A chain drive in a barn robot is reached through a window in the side skin, and this part closes it. The datum is the driven shaft's axis, with x forward and z up. The window is a teardrop: radius 115 mm about the datum and 40 mm about (-278, 181), joined by tangents. A foam gasket 8 mm wide runs round it, 5 mm thick and squeezed to 3.4 by spacers at the screws. M6 threads wait at (-247, 241), (-330, 162), (38, 139) and (-95, -105). A lifting hood seals on a deck above, whose top passes through (-400, 239) and (-100, 276); stay below that line. The part sees hosing, muck and passing cows. Build 60 a year.

The cover must press a gasket evenly and come off with four screws. I use flat 4.76 mm S235, laser-cut, with broken edges and powder coat.

Its outline repeats the window's teardrop at radii of 155 and 78 mm. That leaves a rim of 40 mm round the large end and 38 mm round the small one, enough for the 8 mm gasket with the screws outside it, so no hole in the cover leads water inside the gasket.

The small end would rise past the deck, so it is cut off along a line 3 mm below the deck's top. The screw holes are 6.6 mm. A fifth hole of the same size lies near the small end, also outside the gasket.

The front of the large end sets the plate's thickness, since no screw holds it: from (38, 139) round to (-95, -105), 430 mm of gasket bow out as far as 150 mm beyond the line between those two screws, and there the foam can lift the plate. Foam that pushes back with 50 kPa puts 430 x 8 x 0.05 = 170 N there. Reckoned as a strip 250 mm wide, held by two pairs of screws 320 mm apart, a 3.04 mm plate would give way until about half of the 1.6 mm squeeze is lost at the front. The 4.76 mm plate is (4.76 / 3.04)^3 = 3.8 times as stiff and loses about a fifth, which leaves 1.3 mm of squeeze there. The foam must push back with no more than those 50 kPa. So the four threads that wait in the skin are enough, and the cover needs no fifth screw.

The model, in CadQuery:

```python
"""Drive cover. x runs forward and y up from the ground under the robot's nose tip, which trails, and z runs outward.
The driven shaft's axis, the brief's datum, is at (1400, 250)."""

import math
import cadquery as cq

PLATE_T = 4.76  # stiff enough to press the gasket round the large end's front, where no screw holds it
CLEAR = {3: 3.4, 4: 4.5, 5: 5.5, 6: 6.6, 8: 9, 10: 11, 12: 13.5}  # ISO 273, medium
RIM_Z, RIM_ANGLE = 382, 7  # the hood's lower edge: its height at the nose tip, and its rise
RISE = math.tan(math.radians(RIM_ANGLE))
SEAL_H = 16
COVER_R = 155
COVER_HEAD_R = 78
COVER_SCREWS, COVER_HOLE = [(1153, 491), (1070, 412), (1438, 389), (1305, 145)], (1055, 451)
AUGER_X = 1400
AUGER_Z = 250
AUGER_CHAIN_ANGLE = 147
AUGER_CENTRES = 331.6


def rim_z(x):
    return RIM_Z + x * RISE


def sill_z(x):
    return rim_z(x) - SEAL_H


def teardrop(plane, big, small, centres):
    """Two circles on the x axis and the tangents between them."""
    s = (big - small) / centres
    c = math.sqrt(1 - s * s)
    a, b = (big * s, big * c), (centres + small * s, small * c)
    return (
        plane.moveTo(*a)
        .threePointArc((-big, 0), (a[0], -a[1]))
        .lineTo(b[0], -b[1])
        .threePointArc((centres + small, 0), b)
        .close()
    )


AUGER_DRIVE = cq.Workplane("XY").transformed(offset=(AUGER_X, AUGER_Z, 0), rotate=(0, 0, AUGER_CHAIN_ANGLE))

above_sill = (
    cq.Workplane("XY")
    .polyline([(1000, sill_z(1000) - 3), (1300, sill_z(1300) - 3), (1300, 600), (1000, 600)])
    .close()
    .extrude(PLATE_T)
)
holes = cq.Workplane("XY").pushPoints([*COVER_SCREWS, COVER_HOLE]).circle(CLEAR[6] / 2).extrude(PLATE_T)

cover = (
    teardrop(AUGER_DRIVE, COVER_R, COVER_HEAD_R, AUGER_CENTRES)
    .extrude(PLATE_T)
    .cut(above_sill)
    .cut(holes)
)

result = cover
```
